A 6 mm vacuum hose follows a travelling table in a rolling U-bend of about 20 mm radius, and this part keeps the bend in line so that it cannot wander onto the ball screw, whose surface is 42 mm to the side of the hose's line. Measured along the travel from the table's centre, the outermost point of the bend rolls from −239 to 87 mm; the guide hangs from the table's flat underside on M3 screws at −220, −70 and 80 mm, 11 mm from the hose's line on the side away from the screw. The base lies 51 mm below the table, hose clips on it stand 8.4 mm high, and 12 guides a year are wanted.

Two side walls and a flat back are all the hose needs, and standard channel already has that shape. At 12 a year, sawing and drilling it is the least work.

I take 31.75 mm square channel in 6063-T6 with a 3.175 mm wall. It leaves 25.4 mm inside for the hose and the screw heads side by side. The length is 345 mm, from −245 to 100 mm, so the bend's outermost point stays between the walls over the whole stroke.

The three 3.4 mm holes lie 5 mm off the channel's middle, and the hose runs 6 mm off it on the other side. About 5 mm remains between the hose and the button heads.

The walls end 19 mm above the base, well clear of the clips, and 32 mm from the ball screw.

The model, in CadQuery:

```python
"""Hose guide. A sawn channel, drawn upside down: its back, which goes against the table, lies on z = 0, and its walls point up.

x = 0 is the table's centre, y = 0 the channel's middle, and the ball screw lies toward -y.
"""

import cadquery as cq

CLEARANCE = {3: 3.4, 4: 4.5, 5: 5.5, 6: 6.6, 8: 9}
HOSE_GUIDE_S = 31.75
HOSE_GUIDE_WALL = 3.175
HOSE_GUIDE_X = (-245, 100)
HOSE_GUIDE_Y = -56
HOSE_GUIDE_SCREWS = [(x, HOSE_GUIDE_Y - 5) for x in (-220, -70, 80)]  # from the table's centre, between two of the vacuum channels milled in the table's body, under its top plate

length = HOSE_GUIDE_X[1] - HOSE_GUIDE_X[0]

guide = (
    cq.Workplane("XY", origin=(HOSE_GUIDE_X[0], 0, 0))
    .box(length, HOSE_GUIDE_S, HOSE_GUIDE_S, centered=(False, True, False))
    .cut(
        cq.Workplane("XY", origin=(HOSE_GUIDE_X[0], 0, HOSE_GUIDE_WALL))
        .box(length, HOSE_GUIDE_S - 2 * HOSE_GUIDE_WALL, HOSE_GUIDE_S - HOSE_GUIDE_WALL, centered=(False, True, False))
    )
)

# table screws
table_screws = (
    cq.Workplane("XY")
    .pushPoints([(x, HOSE_GUIDE_Y - y) for x, y in HOSE_GUIDE_SCREWS])
    .circle(CLEARANCE[3] / 2)
    .extrude(HOSE_GUIDE_WALL)
)

result = guide.cut(table_screws)
```
